This part joins a vane vacuum pump's motor flange, ports and pumping unit, and holds their gas and oil ways. 4,000 a year. Positions in mm, right/up from the shaft, seen from the front.

- Back: flange with 5 mm dowels at ±44/-20 and M5 threads at ±41/40, ±46.5/67.5, ±46.5/-40.5; 30 mm coupling, reaching 4 mm in; shaft seal 12 x 22 x 7, with a 3 mm felt ring behind it.
- Front: oil casing, rim 110 x 125, oil up to 37. Pumping unit: M5 bolts at -26.5/-19.5, 16/-24, 28/9, -3/36; 5 mm dowels at -13/-22.5, 28/-10.5; inlet -16/24, pressure oil 19.5/21, ballast air 0/-26.5.
- Top, at 76: M16 x 1 port stubs at ±30.5, inlet left; oil return at 14.5, its M5 screw at 4.5.
- Right side: inlet valve piston at height 24, 12 and 16 mm across, admitting air when shut; M8 x 1 ballast knob at height 0, with non-return ball.
- Vacuum 0.003 hPa, oil 5 bar, casing 0.5 bar.

Vacuum, pressure oil and exhaust pass through one plate, so the metal itself must be tight. A casting can be porous. I mill the part from 6061-T6 bar and make the ways as straight drillings and open grooves, then paint the outside.

The inlet valve sets the thickness. At 24 mm, its 16 mm bore keeps 4 mm of metal on each side, and the M18 thread that closes it keeps 3 mm, or 1.5 mm where the casing's seal groove crosses it. Gas comes down the left port, passes the valve's seat and leaves forward into the pumping unit. Two 0.8 mm ports open into the same bore; the shut piston joins them and lets air into the unit.

The exhaust opening is 10 mm across at height 52.5, so its lower edge stays 10.5 mm above the oil.

The unit's dowels are driven into 4.99 mm holes. The flange's dowels slide in 5.02 mm holes, so the stand can be pulled off. A groove 1.5 mm deep squeezes the casing's 2 mm cord by 25%.

CAD program (FreeCAD, mm):

```python
"""Stand. x runs right and y up from the shaft, z forward along it from the back face."""

import math
import FreeCAD as App
import Part
from FreeCAD import Vector


class Holes:
    def __init__(self, places, d, depth, end="point", pitch=0):  # end: point, flat, bore, ream, seat, tap or lead
        self.places, self.d, self.depth, self.end, self.pitch = places, d, depth, end, pitch


POINT = math.tan(math.radians(31))  # depth of a 118 degree drill point for each mm of radius
LEAD, LEAD_SLOPE = 0.4, math.tan(math.radians(30))  # lead-in of a bore that takes a seal
CENTRE = [(0, 0)]


def pairs(*places):
    return [(side * x, y) for x, y in places for side in (-1, 1)]


def behind(places):
    return [(-x, y) for x, y in places]


def plane(origin, x_dir, normal):
    x_dir, normal = Vector(*x_dir), Vector(*normal)
    return App.Placement(Vector(*origin), App.Rotation(x_dir, normal.cross(x_dir), normal, "ZXY"))


HALF, TOP, BOTTOM = 55, 76, -49  # outline of stand and casing, from the shaft
CORNERS = pairs((46.5, 67.5), (46.5, -40.5))  # casing screws
PORT = 30.5
STAND_T = 24
PINS = pairs((44, -20))  # dowels between flange and stand
STAND_SCREWS = pairs((41, 40))  # hold the stand to the flange with the casing off, above the oil
TIGHT, SLIP, PIN_DEPTH = 4.99, 5.02, 6.5  # ISO 2338 5 m6 is driven into TIGHT, in aluminium only, and slides in SLIP
FLANGE_BACK = plane((0, 0, 0), (-1, 0, 0), (0, 0, -1))
BOLTS, DOWELS = [(-26.5, -19.5), (16, -24), (28, 9), (-3, 36)], [(-13, -22.5), (28, -10.5)]
INTAKE, AIR_WAY, BALL_AT = (-16, 24), (0, -26.5), (22, 0)
GALLERY = (19.5, 21)  # pressure oil, to the second rotor's bearing and the inlet valve
OIL_WAY_W = 3
STAND_FRONT, STAND_BACK = plane((0, 0, STAND_T), (1, 0, 0), (0, 0, 1)), FLANGE_BACK
STAND_TOP = plane((0, TOP, STAND_T / 2), (1, 0, 0), (0, 1, 0))
STAND_NEAR, STAND_FAR = [plane((side * HALF, 0, STAND_T / 2), (0, 1, 0), (side, 0, 0)) for side in (-1, 1)]
VALVE = INTAKE[1]  # height of the inlet valve's bore and of the plug in the left side
VALVE_SEAT = -22
PISTON_D = 12
PISTON_BIG = 16
SPILL, VALVE_VENT = (28.5, VALVE), (40, VALVE)  # the piston uncovers the spill at 6 of its stroke, which limits the oil to 3.6 bar, or 5 when cold
EXHAUST, RETURN, BLOCK_SCREW = (PORT, 52.5), (14.5, 57), 4.5
BREATHER, STANDPIPE, AIR_PORTS = (BLOCK_SCREW, RETURN[1]), (BLOCK_SCREW, 33), [(2, VALVE), (-7.5, VALVE)]  # the shut piston lets air from above the oil through these into the intake
VENT_WAYS = [[STANDPIPE, AIR_PORTS[0]], [AIR_PORTS[1], INTAKE]]
STAND_WAYS = [[BALL_AT, AIR_WAY], [(0, 0), (-16, 0)]]  # ballast air past the ball's spring, drain of the seal room
SUMP_WAY, SUMP_W, SUMP_DEPTH = [(-37, -5), (-37, 5), (-23, 5), (-23, -5), (-37, -5)], 18, 18  # a pocket that adds to the sump
HUB_ROOM, HUB_ROOM_DEPTH, SEAL_OD, SEAL_W, FELT_T = 34, 5, 22, 7, 3  # shaft seal 12 x 22 x 7
SEAL_DEPTH = HUB_ROOM_DEPTH + FELT_T + SEAL_W
RIM_LAND, RIM_GROOVE, RIM_DEPTH = 3.2, 3, 1.5  # for a cord of 2
RING_AT, RING_GROOVE, RING_W, RING_DEPTH = (-13.5, VALVE), 18, 2, 1.15  # round intake and air port, for a cord of 1.5
BALL_DEPTH, BALLAST_SEAT, KNOB_STOP = 7.5, 25, 7.3
STAND_FRONT_HOLES = [Holes([*CORNERS, *STAND_SCREWS], 5.5, None), Holes(BOLTS, 5, 12, "tap", 0.8), Holes(DOWELS, TIGHT, 7.5, "ream"), Holes([EXHAUST], 10, 12), Holes([INTAKE], 9, 10)]
STAND_WAY_HOLES = [Holes([GALLERY, SPILL, VALVE_VENT], 4, 7), Holes([RETURN, BREATHER], 4.5, 12), Holes([BALL_AT], 4.5, BALL_DEPTH), Holes([BALL_AT], 1.5, 12),
                   Holes([STANDPIPE], 2, 12), Holes(AIR_PORTS, 0.8, 7)]  # the piston's ring passes the air ports unharmed
STAND_BACK_HOLES = [Holes(CENTRE, 16, None), Holes(CENTRE, SEAL_OD, SEAL_DEPTH, "bore"), Holes(CENTRE, SEAL_OD, HUB_ROOM_DEPTH, "lead"), Holes(PINS, SLIP, PIN_DEPTH, "ream")]
KNOB_STOP_HOLE = Holes(behind([(HALF - KNOB_STOP, 0)]), 3, 9.5, "tap", 0.5)
STUB_SEATS = [Holes(pairs((PORT, 0)), 16, 19.5, "tap", 1), Holes(pairs((PORT, 0)), 17, 6, "bore"), Holes(pairs((PORT, 0)), 17, 0, "lead")]
STAND_TOP_HOLES = [Holes([(-PORT, 0)], 10, TOP - VALVE), Holes([(RETURN[0], 0)], 3, TOP - RETURN[1] + 1), Holes([(RETURN[0], 0)], 7.6, RING_DEPTH, "flat"),
                   Holes([(BLOCK_SCREW, 0)], 5, 9, "tap", 0.8), Holes([(BLOCK_SCREW, 0)], 4.2, TOP - STANDPIPE[1])]
STAND_NEAR_HOLES = [Holes([(VALVE, 0)], 10, 10, "tap", 1), Holes([(VALVE, 0)], 8, HALF + VALVE_SEAT + 1)]
VALVE_HOLES = [Holes([(VALVE, 0)], 18, 13, "tap", 1.5), Holes([(VALVE, 0)], PISTON_BIG, 36, "ream"), Holes([(VALVE, 0)], PISTON_D, HALF - VALVE_SEAT - 1, "seat"), Holes([(VALVE, 0)], PISTON_D, 38.2, "lead")]
BALLAST_HOLES = [Holes(CENTRE, 8, BALLAST_SEAT - 3, "tap", 1), Holes(CENTRE, 10, 12.5, "bore"), Holes(CENTRE, 10, 0, "lead"), Holes(CENTRE, 4, HALF - BALL_AT[0] + 1)]


def steps(hole, through):
    """The diameters and depths that make up a hole, in the order in which they are cut."""
    depth = through + 2 + 2 * hole.pitch if hole.depth is None else hole.depth
    if hole.end == "tap":
        return [("point", hole.d - hole.pitch, depth + 3 * hole.pitch), ("tap", hole.d, depth)]
    if hole.end == "ream":
        return [("point", round(hole.d - (0.2 if hole.d <= 13 else 0.5), 1), depth + 1), ("ream", hole.d, depth)]
    if hole.end == "seat":
        return [("flat", hole.d - 0.2, depth + 1), ("ream", hole.d, depth)]
    if hole.end == "bore":
        return [("flat", hole.d - 0.5, depth), ("bore", hole.d, depth)]
    return [(hole.end, hole.d, depth)]


def cutter(end, d, depth):
    """The solid that one step of a hole removes, down from the origin."""
    if end == "lead":
        height = 4 * LEAD / LEAD_SLOPE
        return Part.makeCone(d / 2 - LEAD, d / 2 + 3 * LEAD, height, Vector(0, 0, -depth - height / 2))
    tool = Part.makeCylinder(d / 2, depth, Vector(0, 0, -depth))
    if end == "point":
        tip = d / 2 * POINT
        tool = tool.fuse(Part.makeCone(0, d / 2, tip, Vector(0, 0, -depth - tip)))
    return tool


def sink(piece, face, *holes, through=0):
    """Sinks holes into a face of the piece."""
    turn = App.Rotation(Vector(0, 0, 1), 40)  # keeps the seams of the bores out of the planes in which their axes cross
    for hole in holes:
        for end, d, depth in steps(hole, through):
            tool = cutter(end, d, depth)
            for x, y in hole.places:
                spot = face * App.Placement(Vector(x, y, 0), turn)
                piece = piece.cut(tool.transformed(spot.toMatrix()))
    return piece


def channel(way, width, depth):
    a, b = [Vector(x, y, STAND_T) for x, y in way]
    along = (b - a).normalize() * (width / 2)
    side = Vector(-along.y, along.x, 0)
    track = Part.Wire([
        Part.LineSegment(a + side, b + side).toShape(),
        Part.Arc(b + side, b + along, b - side).toShape(),
        Part.LineSegment(b - side, a - side).toShape(),
        Part.Arc(a - side, a - along, a + side).toShape(),
    ])
    return Part.Face(track).extrude(Vector(0, 0, -depth))


def fillet_corners(solid, radius, corners):
    """Rounds the edges along z at these corners, on both sides of the middle."""
    edges = []
    for edge in solid.Edges:
        c = edge.CenterOfMass
        if any(math.hypot(abs(c.x) - x, c.y - y) < 0.01 for x, y in corners):
            edges.append(edge)
    return solid.makeFillet(radius, edges)


def casing_section(half, low, crown, roof_r, keel_half, keel, notch, corner):
    """Arched roof, flat sides, and a keel between two notches."""
    shoulder = crown - roof_r + math.sqrt(roof_r**2 - half**2)
    points = [(-half, shoulder), (-half, low), (-keel_half, low), (-keel_half, keel), (keel_half, keel), (keel_half, low), (half, low), (half, shoulder)]
    points = [Vector(x, y, STAND_T) for x, y in points]
    roof = Part.Arc(points[-1], Vector(0, crown, STAND_T), points[0]).toShape()
    outline = Part.Wire(Part.makePolygon(points).Edges + [roof])
    section = Part.Face(outline).extrude(Vector(0, 0, -RIM_DEPTH))
    section = fillet_corners(section, notch, [(keel_half, low)])
    return fillet_corners(section, corner, [(half, shoulder), (half, low), (keel_half, keel)])


def casing_mouth(grow=0):
    return casing_section(47.5 + grow, -27 - grow, 69.5 + grow, 75 + grow, 32 + grow, -42.5 - grow, 9 - grow, 4 + grow)


stand = Part.makeBox(2 * HALF, TOP - BOTTOM, STAND_T, Vector(-HALF, BOTTOM, 0))

rim = casing_mouth(RIM_LAND + RIM_GROOVE / 2).cut(casing_mouth(RIM_LAND - RIM_GROOVE / 2))
stand = stand.cut(rim)

ring_base = Vector(RING_AT[0], RING_AT[1], STAND_T - RING_DEPTH)
ring = Part.makeCylinder((RING_GROOVE + RING_W) / 2, RING_DEPTH, ring_base)
ring = ring.cut(Part.makeCylinder((RING_GROOVE - RING_W) / 2, RING_DEPTH, ring_base))
stand = stand.cut(ring)
for way in VENT_WAYS:
    stand = stand.cut(channel(way, RING_W, RING_DEPTH))
for way in STAND_WAYS:
    stand = stand.cut(channel(way, OIL_WAY_W, RIM_DEPTH))

sump = Part.Face(Part.makePolygon([Vector(x, y, STAND_T) for x, y in SUMP_WAY[::-1]]))
stand = stand.cut(sump.makeOffset2D(SUMP_W / 2).extrude(Vector(0, 0, -SUMP_DEPTH)))

stand = stand.cut(Part.makeCylinder(HUB_ROOM / 2, HUB_ROOM_DEPTH))
stand = sink(stand, STAND_BACK, *STAND_BACK_HOLES, KNOB_STOP_HOLE, through=STAND_T)
stand = sink(stand, STAND_FRONT, *STAND_FRONT_HOLES, *STAND_WAY_HOLES, through=STAND_T)
stand = sink(stand, STAND_TOP, *STUB_SEATS, *STAND_TOP_HOLES)
stand = sink(stand, STAND_NEAR, *STAND_NEAR_HOLES)
stand = sink(stand, STAND_FAR, *VALVE_HOLES, *BALLAST_HOLES)

result = stand.removeSplitter()
Part.show(result)
```
